We need the fixed half of a small outrunner motor, standing on a quadcopter arm whose top face is z = 0. Four M2 screws come up through the arm on a 12 mm circle and reach 2.8 mm above it. A wound stator with a 7.6 mm bore sits from z = 4.3 to 11.3; its coils begin 4.8 mm from the axis and hang down to z = 3.4. Two 3 x 6 x 2.5 mm bearings lie at z = 1.7 to 4.2 and 7.8 to 10.3; a spring washer above the upper one depends on their spacing. A screw head 1.1 mm high turns beneath the lower one. The rotor, 19 mm across, begins at z = 4, and three motor leads leave under it. Thrust is 6 N upward and torque 0.05 N m; a propeller strike pushes the upper bearing sideways with 123 N. The yearly number is 4,000.

The strike sets the tube: 123 N acts 4.75 mm above its foot, 584 N mm, and a tube of 7.57 mm outside and 5.2 mm inside sees about 18 MPa. Aluminium 7075 leaves a wide margin at little mass.

Turning makes the tube, the 9 mm step that carries the stator and both bearing seats on one axis. The seats are 6.02 mm for bonding, since a light press would let go as the aluminium warms. Thrust pushes the lower bearing up against its shoulder. The two shoulders are 3.6 mm apart, held to ±0.01 mm because they set the washer's room, and undercuts let the bearings lie flat on them.

The flange is 16 mm across and 3 mm thick, which gives the screws 2.8 mm of thread and stays 1 mm under the rotor and 0.4 mm under the coils. Four scallops are milled between the screw holes; they save mass and leave gaps for the leads.

The part in CadQuery (millimetres):

```python
"""Motor base."""

import cadquery as cq

MOUNT_CIRCLE = 12
BASE_D, BASE_T, SCALLOP_R, SCALLOP_AT = 16, 3, 3.2, 8.6
STEP_D, TUBE_D, TUBE_TOP, TUBE_BORE = 9, 7.57, 10.3, 5.2
BEARING_D = 6
BEARING_W = 2.5
LOW_BEARING, HIGH_BEARING = 1.7, TUBE_TOP - BEARING_W
STATOR_Z = 4.3
BOND = 0.02
BEARING_SEAT = BEARING_D + BOND                                           # bonded, since a light press lets go in hot aluminium
SEAT_RELIEF_D, SEAT_RELIEF_W = 6.4, 0.6                                   # undercuts let each bearing lie flat on its shoulder
LEAD_IN = 0.3

seat, bore, low_top = BEARING_SEAT / 2, TUBE_BORE / 2, LOW_BEARING + BEARING_W
base = (
    cq.Workplane("XZ")
    .polyline([(seat + LEAD_IN, 0), (BASE_D / 2, 0), (BASE_D / 2, BASE_T), (STEP_D / 2, BASE_T), (STEP_D / 2, STATOR_Z), (TUBE_D / 2, STATOR_Z),
               (TUBE_D / 2, TUBE_TOP - 0.2), (TUBE_D / 2 - 0.2, TUBE_TOP), (seat + 0.2, TUBE_TOP), (seat, TUBE_TOP - 0.2), (seat, HIGH_BEARING), (bore, HIGH_BEARING),
               (bore, low_top), (seat, low_top), (seat, LEAD_IN)])
    .close()
    .revolve(360, (0, 0), (0, 1))
)
for z in (HIGH_BEARING, low_top - SEAT_RELIEF_W):
    base = base.cut(cq.Workplane("XY", origin=(0, 0, z)).circle(SEAT_RELIEF_D / 2).extrude(SEAT_RELIEF_W))

scallops = cq.Workplane("XY").polarArray(SCALLOP_AT, 0, 360, 4).circle(SCALLOP_R).extrude(TUBE_TOP)
mounts = cq.Workplane("XY").polarArray(MOUNT_CIRCLE / 2, 45, 360, 4).circle(2 / 2).extrude(TUBE_TOP)  # M2

result = base.cut(scallops).cut(mounts)
```
